Behind a model buggy's engine cover hangs a guard that takes bumps from the rear. This part holds the guard to the cover.

Datum: centreline, front screw pair and the cover's mounting faces; y runs backward, z down.

1. Cover: four boss faces at z = 0, x = ±30, y = 0 and 14, for 2.9 x 13 mm screws from below.
2. The cover's tail wall stands at y = 21 to 23 and reaches down to z = 15. Its side walls are at least 48 mm from the centreline.
3. A plug's sleeve fills the space from x = −8.4 out to x = −24.6. A switch beside it takes x = −6.7 to 21.7.
4. Guard: a 3 mm plate with its underside at z = 23, held by two 2.9 x 9.5 mm screws from above at x = ±20, y = 45.
5. Load: 30 N forward on the guard at x = 9, z = 59.
6. One piece, in view, silver like the frame.

The tail wall blocks the straight way back, so the part has to go down, under it and out. An 8 mm round bar does this as one hoop: legs at x = ±41 drop to z = 29, turn backward with a 10 mm bend and join across at y = 45. The bar passes 10 mm below the wall.

The legs carry the knock as bending at the lugs. The load sits 55 mm below the lugs' undersides, and the nearer leg takes about 61% of it: 0.61 x 30 x 55 / 50 = 20 MPa. Printed PA12 bears about 45 MPa.

Lugs 4 mm thick join each leg to its two screws and leave 9 mm of thread for the bosses. They begin at x = 25, 0.4 mm clear of the plug's sleeve. Two 9 mm bosses rise 2 mm above the cross bar and give the guard flat seats. Powder printing makes bar, lugs and bosses in one piece, which is then painted.

The model, in build123d:

```python
"""Tail hoop, drawn where it sits on the car: z points up, and the brief's zero is at y = 337, z = 137."""

from build123d import *

CUT = Mode.SUBTRACT
HANGING = (Align.CENTER, Align.CENTER, Align.MAX)
UP = (0, 0, 1)
DOWN = (0, 0, -1)
SIDES = (1, -1)
CLEAR = 3.2
PILOT = 2.3


def facing(point, way, across=None):
    """A place whose z axis points along way."""
    return Location(Plane(origin=point, x_dir=across, z_dir=way))


def pairs(points, way):
    """Places on the left side, each followed by its twin on the right."""
    return [facing((s * x, y, z), way) for x, y, z in points for s in SIDES]


RAIL_D = 8
HOOP_LEG, HOOP_Y, HOOP_Z, HOOP_LUG_T = (41, 349), 382, 108, 4
HOOP_SCREWS = pairs([(30, 337, 133), (30, 351, 133)], DOWN)
GUARD_SCREWS = pairs([(20, HOOP_Y, HOOP_Z + 9)], UP)


def block(xs, ys, zs, mode=Mode.ADD):
    with Locations((min(xs), min(ys), min(zs))):
        Box(*(abs(b - a) for a, b in (xs, ys, zs)), align=Align.MIN, mode=mode)


def holes(places, d, depth):
    with Locations(*places):
        Cylinder(d / 2, depth, align=HANGING, mode=CUT)


def bosses(places, d, start, end):
    """Round bosses under screws, from start to end below their heads."""
    with Locations(*(place * Pos(Z=-start) for place in places)):
        Cylinder(d / 2, end - start, align=HANGING)


def tube(points, d, bend):
    with BuildLine() as path:
        FilletPolyline(*points, radius=bend)
    with BuildSketch(Plane(origin=points[0], z_dir=Vector(points[1]) - Vector(points[0]))) as section:
        Circle(d / 2)
    sweep(section.sketch, path.wire())


def whole(half):
    """An outline from its left half."""
    return [*half, *((-p[0], *p[1:]) for p in reversed(half) if p[0])]


(x, front, z), back = HOOP_SCREWS[0].position, HOOP_SCREWS[-1].position.Y
with BuildPart() as hoop:
    tube(whole([(*HOOP_LEG, z + HOOP_LUG_T), (*HOOP_LEG, HOOP_Z), (HOOP_LEG[0], HOOP_Y, HOOP_Z)]), RAIL_D, 10)
    for s in SIDES:
        block((s * (x - 5), s * (HOOP_LEG[0] + 1)), (front - 4.5, back + 4.5), (z, z + HOOP_LUG_T))
    bosses(GUARD_SCREWS, 9, 3, 11.5)
    holes(GUARD_SCREWS, PILOT, 11)
    holes(HOOP_SCREWS, CLEAR, HOOP_LUG_T)

result = hoop.part
```
